A belt-driven generator, 130 mm across and 5.7 kg, stands shaft down on a mower's deck. Design what it is mounted on, so that the belt can be fitted and tightened.

Take the generator's middle position as the datum. The engine's pulley is 242.5 mm ahead; the belt pulls that way with roughly 300 N. The generator must move at least 15 mm forward and 15 mm back. It has a 50 mm spigot and four M8 threads on a 90 mm circle, at 45 degrees to the mower's axis. The deck offers two M10 threads, 90 mm to the left and right, reached only from above. Between them, centred on the datum, it has an opening 100 mm wide and 137 mm long for the shaft, the spigot and bolt heads. Cover walls stand 138 mm to each side, the control box's wall stands 89.5 mm behind, and the engine's base begins 131 mm ahead. One mechanic with ordinary socket tools sets the belt. The engine shakes everything, and the deck gets wet. 600 a year.

Two straight slots would let the generator skew under the belt's pull. I make it swing about one M10 bolt and lock it with the other, in a curved slot of 180 mm radius. Twelve degrees each way moves the generator by 90 x sin 12° = 19 mm.

The plate is flat 6 mm S235, laser-cut in one pass with its slot, and needs no bending. It is painted against rust, and medium threadlocker, put on afresh each time the belt is set, keeps the two M10 bolts from shaking loose. The pivot hole is 10.5 mm for little play; the slot is 11 mm. A 50.5 mm hole centres the generator's spigot.

With only two hands, the belt has to stay tight while the bolts are turned. So there is a 13 mm square hole 166 mm from the pivot: a half-inch drive bar fits it and holds the plate back. The outline is drawn tightly round these features. Swung fully back, it reaches 180 x sin 24° + 14 = 87 mm behind the datum, and clears the box's wall by 2 mm.

The part in FreeCAD (millimetres):

```python
"""Generator plate, about the generator's axis: the mower's front is toward -y, and z runs up from the deck."""

import math
import FreeCAD as App
import Part
from FreeCAD import Vector

PLATE_T = 6
GENERATOR_D = 130
GENERATOR_PCD = 90
GENERATOR_PILOT_D = 50
SWING_PIVOT, SWING_LOCK, SWING = -90, 90, 12  # pivot bolt, lock bolt, degrees each way, which give 19 mm to fit the belt and 19 mm to take it up
TENSION_AT, TENSION_SQUARE = Vector(64, -62, 0), 13  # for a half-inch square drive, which holds the belt taut while the swing bolts are tightened
CLEAR = {3: 3.4, 4: 4.5, 5: 5.5, 6: 6.6, 8: 9, 10: 11}  # clearance holes


def circles(points, d):
    return [Part.makeCylinder(d / 2, PLATE_T + 2, p + Vector(0, 0, -1)) for p in points]


def polar(radius, angle, about=Vector(0, 0, 0)):
    return about + Vector(radius * math.cos(math.radians(angle)), radius * math.sin(math.radians(angle)), 0)


def ring_of(pcd, count, start=0):
    return [polar(pcd / 2, start + 360 * k / count) for k in range(count)]


def hull(rounds):
    """The outline that a string makes round circles (centre, radius), listed counter-clockwise."""
    normals = []
    for (a, r), (b, s) in zip(rounds, rounds[1:] + rounds[:1]):
        turn = App.Rotation(Vector(0, 0, 1), -math.degrees(math.acos((r - s) / (b - a).Length)))
        normals.append(turn.multVec((b - a).normalize()))
    edges = []
    for k, (centre, radius) in enumerate(rounds):
        before, after, (ahead, reach) = normals[k - 1], normals[k], rounds[(k + 1) % len(rounds)]
        middle = (before + after).normalize()
        edges.append(Part.Arc(centre + before * radius, centre + middle * radius, centre + after * radius).toShape())
        edges.append(Part.LineSegment(centre + after * radius, ahead + after * reach).toShape())
    return Part.Face(Part.Wire(edges))


def slot_arc(about, radius, swing, width):
    """A round-ended slot along an arc, swing degrees each way from +x."""
    inner, outer, end = radius - width / 2, radius + width / 2, width / 2
    low, high = polar(radius, -swing, about), polar(radius, swing, about)
    edges = [
        Part.Arc(polar(outer, -swing, about), polar(outer, 0, about), polar(outer, swing, about)).toShape(),
        Part.Arc(polar(outer, swing, about), polar(end, swing + 90, high), polar(inner, swing, about)).toShape(),
        Part.Arc(polar(inner, swing, about), polar(inner, 0, about), polar(inner, -swing, about)).toShape(),
        Part.Arc(polar(inner, -swing, about), polar(end, -swing - 90, low), polar(outer, -swing, about)).toShape(),
    ]
    return Part.Face(Part.Wire(edges))


pivot, arm = Vector(SWING_PIVOT, 0, 0), SWING_LOCK - SWING_PIVOT
centre = Vector(0, 0, 0)
plate = hull([(pivot, 16), (centre, GENERATOR_D / 2 + 1), (TENSION_AT, 16), (polar(arm, -SWING, pivot), 14), (polar(arm, 0, pivot), 14),
              (polar(arm, SWING, pivot), 14), (centre, GENERATOR_D / 2 + 1)]).extrude(Vector(0, 0, PLATE_T))

cuts = circles([centre], GENERATOR_PILOT_D + 0.5)
cuts += circles(ring_of(GENERATOR_PCD, 4, 45), CLEAR[8])
cuts += circles([pivot], 10.5)

square = Part.makeBox(TENSION_SQUARE, TENSION_SQUARE, PLATE_T + 2,
                      TENSION_AT - Vector(TENSION_SQUARE / 2, TENSION_SQUARE / 2, 1))
cuts.append(square.makeFillet(1, [e for e in square.Edges if e.BoundBox.ZLength > PLATE_T]))

slot = slot_arc(pivot, arm, SWING, CLEAR[10])
cuts.append(slot.translated(Vector(0, 0, -1)).extrude(Vector(0, 0, PLATE_T + 2)))

for cutter in cuts:
    plate = plate.cut(cutter)

result = plate
Part.show(result)
```
